A torsion spring sits on a shaft outside each knee of a walking brace. Its free leg bears on a post beside the shaft, right at the outer end, with up to 330 N when the knee is fully bent. Your piece ties the ends of shaft and post together, so that the post doesn't bend away, and it keeps the spring on.

Datum: the shaft's axis, and the plane in which the post ends.

- Shaft: 9.96 mm, standing 2.5 mm out past that plane, with an M6 thread in its end.
- Spacer tube round the shaft: 15 mm outside, ending in the plane.
- Post: 8 mm, 23 mm below the shaft, with an M5 thread in its end.

An M6 × 12 and an M5 × 12 cap screw are in stock for it. It is the outermost part of the brace and brushes door frames, so leave no corners. We need 20 a year.

What is needed is a short link that can't shift on the shaft. It is milled from 7075-T6 and anodised.

The outline is a slot shape, 16 mm wide and 39 mm long, with full round ends concentric with shaft and post. It has no corners, and it just covers the 15 mm spacer. The rim of the outer face is rounded to a 1 mm radius all the way round, because a sharp square edge there would scrape door frames and hands; that still leaves 2 mm of flat beside the M6 screw's 10 mm head.

On the inner face a 10.1 mm seat, 3 mm deep, takes the shaft's end. The shaft therefore locates the plate, and the M6 screw, in a 6.6 mm hole, only clamps. As the shaft stands in 2.5 mm, 0.5 mm stays free at the bottom, and the plate pulls down on the spacer instead. The post has a plain 5.5 mm hole and is held by its clamped end face.

At 6 mm thick, the plate leaves the M5 screw 6 mm of thread and the M6 screw 8.5 mm.

CAD program (OpenSCAD, mm):

```openscad
// End plate.

$fn = 96;

// clearance holes
CLEAR_5 = 5.5;
CLEAR_6 = 6.6;
LOOSE_BORE = 10.1;
END_T = 6;
END_R = 8;
END_RIM = 1;  // radius on the outer face's rim: it brushes door frames
POST_Z = -23;
SHAFT_SEAT = 3;

eps = 0.01;

// Children stand on the inner face at height z, with their +z into the plate.
module inner_face(z) {
    translate([0, 0, z]) rotate([0, 90, 0]) children();
}

// Round end with its outer rim rounded.
module end_disc() {
    rim = [for (a = [0 : 3.75 : 90])
        [END_R - END_RIM + END_RIM * cos(a), END_T - END_RIM + END_RIM * sin(a)]];
    rotate_extrude()
        polygon(concat([[0, 0], [END_R, 0]], rim, [[0, END_T]]));
}

module through_hole(d) {
    translate([0, 0, -eps]) cylinder(d = d, h = END_T + 2 * eps);
}

difference() {
    hull()
        for (z = [0, POST_Z])
            inner_face(z) end_disc();

    inner_face(0) {
        through_hole(CLEAR_6);
        translate([0, 0, -eps]) cylinder(d = LOOSE_BORE, h = SHAFT_SEAT + eps);
    }
    inner_face(POST_Z) through_hole(CLEAR_5);
}
```
